An L-shaped box arm of welded plate needs its inside corner closed on a slant, between the upright's face and the beam's deck.

Datum: the line where the upright's outer face and the deck's top would meet.
- The upright's plate, 12 thick, ends square 94 above that line.
- The deck plate, 12 thick, begins square 79 out from it.
- Both are 544 wide, and the slanted face must run flush from one outer edge to the other, at 50° to the deck.
- Side plates, 504 apart inside, meet the slant from within.
- The arm's load pulls along the slant with up to 30 kN, and pushes when the arm is upside down.

It is exposed to spatter and knocks. One per arm, 100 a year.

The force is small for the width: 30 kN over 544 × 12 mm is under 5 MPa. I still take 12 mm S235, the same as both neighbours, so the box keeps its wall thickness round the corner.

The visible face is 94 / sin 50° = 122.7 wide. The difficulty is the joint, because both neighbours end square and a plain strip would touch each along one line only. I put the bevels on this strip, where two long straight edges are easy to prepare. The upper edge is cut 40° off square, the lower 50°, and each then lies flat against its neighbour's full 12 mm edge. The big plates stay plain laser cuts.

A bent plate would save a weld, but it would join this corner to a large panel and make both harder to fit.

The part in FreeCAD (millimetres):

```python
"""Knee, drawn lying on its inner face, not in its place from the brief's datum.

X runs across the arm from its middle, Y down the slant from the visible face's upper edge,
and Z out of the box, from the inner face at 0 to the visible face at 12.
"""

import FreeCAD as App
import Part
from FreeCAD import Vector
from math import cos, radians, sin, tan

ARM_W = 544
ARM_T = 12
CORNER_ANGLE = 50
KNEE_H = 94
KNEE_FACE = KNEE_H / sin(radians(CORNER_ANGLE))
MITRE_UP, MITRE_ALONG = (ARM_T * tan(radians(a / 2)) for a in (90 - CORNER_ANGLE, CORNER_ANGLE))
KNEE_SECTION = [(0, ARM_T), (-ARM_T * cos(radians(CORNER_ANGLE)), ARM_T * (1 - sin(radians(CORNER_ANGLE)))), (-MITRE_UP, 0), (KNEE_FACE + MITRE_ALONG, 0),
                (KNEE_FACE + ARM_T * sin(radians(CORNER_ANGLE)), ARM_T * (1 - cos(radians(CORNER_ANGLE)))), (KNEE_FACE, ARM_T)]
corners = [Vector(-ARM_W / 2, y, z) for y, z in KNEE_SECTION]

strip = Part.Face(Part.makePolygon(corners + corners[:1])).extrude(Vector(ARM_W, 0, 0))

result = strip
Part.show(result)
```
